- Gripping pad on the little fingertip of a powered hand.
- Datum: the fingertip's joint; (toward palm, up) in mm, finger open. The tip leans 20° toward the palm.
- It sits on a metal back that wraps over the end to about (17, 31).
- From the back a keel 2.8 thick stands into the pad, between heights 7 and 22. A slot 2.2 wide goes through the keel from (7, 10.6) to (7.5, 13).
- At the joint, two moving bars and their screw heads take 6.9 across.
- It must lift 0.5 kg, and take 50 N pressed on its face 22 along the tip.
- Skin contact, dust, crumbs, wiping clean.
- 500 needed each year.

A pad that grips smooth things and can be wiped clean points to silicone, pressed in a mould and bonded to the metal.

Bond alone could peel when something drags on the pad, so the shape holds too. A groove straddles the keel, and a key on each side, 2 mm wide and 0.5 mm deep, snaps into the keel's slot.

The outside starts 12.3 mm wide just above the joint and tapers to a domed end, flush with the metal back along the seam. Most of the thickness lies on the palm side, where the load comes.

Over the joint the pad opens in a mouth 8.6 mm wide, 0.85 mm clear of the screw heads on each side. Its outer lip is rounded to 0.9 mm.

The model, in CadQuery:

```python
"""Short soft tip."""

import math
import cadquery as cq

LUG_HALF = 1.4
TIPS = [(-1, 6.5, -4.6, 9.2), (11, 5.9, -4.7, 7), (22, 5.4, -3, 5.5), (35, 4.6, -0.7, 6.4)]
TIP_MOUTH, TIP_LIP, TIP_DOME, TIP_LEAN = [(-7, 1.3), (13, 7.8)], 0.9, 5.5, 20
SEAMS = [(-0.4, -4), (1.9, 2.5), (4.7, 10), (9.3, 20), (13.2, 26), (17, 31), (20, 34.3)]
KEELS = [(1, 7), (4, 15), (8, 22), (10.2, 22), (9.7, 16), (8.6, 7)]  # inside the pad
KEY_SLOT, KEY_W, KEY_DEPTH = [(7, 10.6), (7.5, 13)], 2.2, 0.5  # through the keel, for a key on each side of the pad's groove


def polar(r, angle):
    return r * math.cos(math.radians(angle)), r * math.sin(math.radians(angle))


SIDE = cq.Plane((0, 0, 0), xDir=(0, -1, 0), normal=(-1, 0, 0))
FINGERTIP = cq.Plane((0, 0, 0), xDir=(0, *polar(1, 90 + TIP_LEAN)), normal=(0, *polar(1, TIP_LEAN)))


def loft_section(x, half, z0, z1, mid, power=2.15):
    """The outline across X at x: half to each side at height mid, z0 to z1 high. power: 2 an ellipse, 3 full, 6 nearly square."""
    edges = []
    for high in (z1 - mid, z0 - mid):
        fine = []
        for k in range(401):
            c, s = math.cos(k * math.pi / 400), math.sin(k * math.pi / 400)
            rise = abs(s) ** (2 / power) if 0 < k < 400 else 0
            fine.append(cq.Vector(x, half * math.copysign(abs(c) ** (2 / power), c), mid + high * rise))
        run = [0.0]
        for a, b in zip(fine, fine[1:]):
            run.append(run[-1] + (b - a).Length)
        points = [fine[0]]
        for k in range(1, 12):
            s = run[-1] * k / 12
            i = max(j for j in range(400) if run[j] <= s)
            points.append(fine[i] + (fine[i + 1] - fine[i]) * ((s - run[i]) / (run[i + 1] - run[i])))
        points.append(fine[-1])
        ways = [cq.Vector(0, 0, way * math.copysign(run[-1] / 12, high)) for way in (1, -1)]
        edges.append(cq.Edge.makeSpline(points, tangents=ways, parameters=list(range(13)), scale=False))
    return cq.Wire.assembleEdges(edges)


def even(rows):
    """Rows at even steps, on curves that pass through the given ones and never overshoot them: a loft through uneven sections bulges."""
    steps = [math.hypot(b[0] - a[0], max(abs(v - u) for u, v in zip(a[1:4], b[1:4]))) for a, b in zip(rows, rows[1:])]
    rates = [[(v - u) / h for u, v in zip(a, b)] for a, b, h in zip(rows, rows[1:], steps)]
    slopes = [rates[0], *([2 * p * q / (p + q) if p * q > 0 else 0 for p, q in zip(a, b)] for a, b in zip(rates, rates[1:])), rates[-1]]
    out, count = [], 30
    for i in range(count):
        s, k = i * sum(steps) / (count - 1), 0
        while k < len(steps) - 1 and s > steps[k]:
            s, k = s - steps[k], k + 1
        t, h = s / steps[k], steps[k]
        out.append([
            (1 + 2 * t) * (1 - t) ** 2 * a + t * (1 - t) ** 2 * h * p + t * t * (3 - 2 * t) * b + t * t * (t - 1) * h * q
            for a, b, p, q in zip(rows[k], rows[k + 1], slopes[k], slopes[k + 1])
        ])
    return out


def domed(rows, depth):
    """The rows, closed by a dome that runs on from their taper. The last row gives the tip's place and the sizes at the dome's foot."""
    (a, b), out = rows[-2:], list(rows[:-1])
    for angle in (0, 14, 28, 42, 55, 66, 75, 83):
        share, rise = polar(1, angle)
        x = b[0] - depth * (1 - rise)
        half, z0, z1 = (p + (q - p) * (x - a[0]) / (b[0] - depth - a[0]) for p, q in zip(a[1:], b[1:]))
        out.append((x, share * half, (z0 + z1 - share * (z1 - z0)) / 2, (z0 + z1 + share * (z1 - z0)) / 2))
    return out


def tip_skin():
    rows = domed([(s, half, -front, -back) for s, half, back, front in TIPS], TIP_DOME)
    rows = even([(*r, (r[2] + r[3]) / 2) for r in rows])
    tip = cq.Solid.makeLoft([loft_section(*r) for r in rows]).moved(FINGERTIP.location)
    below = (
        cq.Workplane(SIDE)
        .polyline([*TIP_MOUTH, (TIP_MOUTH[1][0], -9), (TIP_MOUTH[0][0], -9)])
        .close()
        .extrude(9, both=True)
    )
    return cq.Workplane(obj=tip).cut(below).faces("<Z").edges().fillet(TIP_LIP)


def behind_seam():
    return (
        cq.Workplane(SIDE)
        .moveTo(*SEAMS[0])
        .spline(SEAMS[1:], includeCurrent=True)
        .lineTo(SEAMS[-1][0], 70)
        .lineTo(-30, 70)
        .lineTo(-30, -20)
        .lineTo(SEAMS[0][0], -20)
        .close()
        .extrude(15, both=True)
    )


def tip_room():
    """All that the pad leaves free: the back, a groove for the keel with a key on each side, and the wide mouth over the joint."""
    (ax, ay), (bx, by) = KEY_SLOT
    key_d = KEY_W - 0.2
    keys = (
        cq.Workplane(SIDE)
        .workplane(offset=LUG_HALF - KEY_DEPTH)
        .center((ax + bx) / 2, (ay + by) / 2)
        .slot2D(math.dist(*KEY_SLOT) + key_d, key_d, math.degrees(math.atan2(by - ay, bx - ax)))
        .extrude(9)
        .mirror("YZ", union=True)
    )
    mouth = (
        cq.Workplane(cq.Plane((0, -4.7, 9.1), xDir=(1, 0, 0), normal=(0, *polar(1, 90 + TIP_LEAN))))
        .center(0, -0.3)
        .placeSketch(cq.Sketch().rect(8.6, 9.8).vertices().fillet(2.6))
        .extrude(-14)
    )
    return (
        cq.Workplane(SIDE)
        .polyline(KEELS)
        .close()
        .extrude(LUG_HALF, both=True)
        .cut(keys)
        .union(mouth)
        .union(behind_seam())
    )


pad = tip_skin().cut(tip_room())

result = pad
```
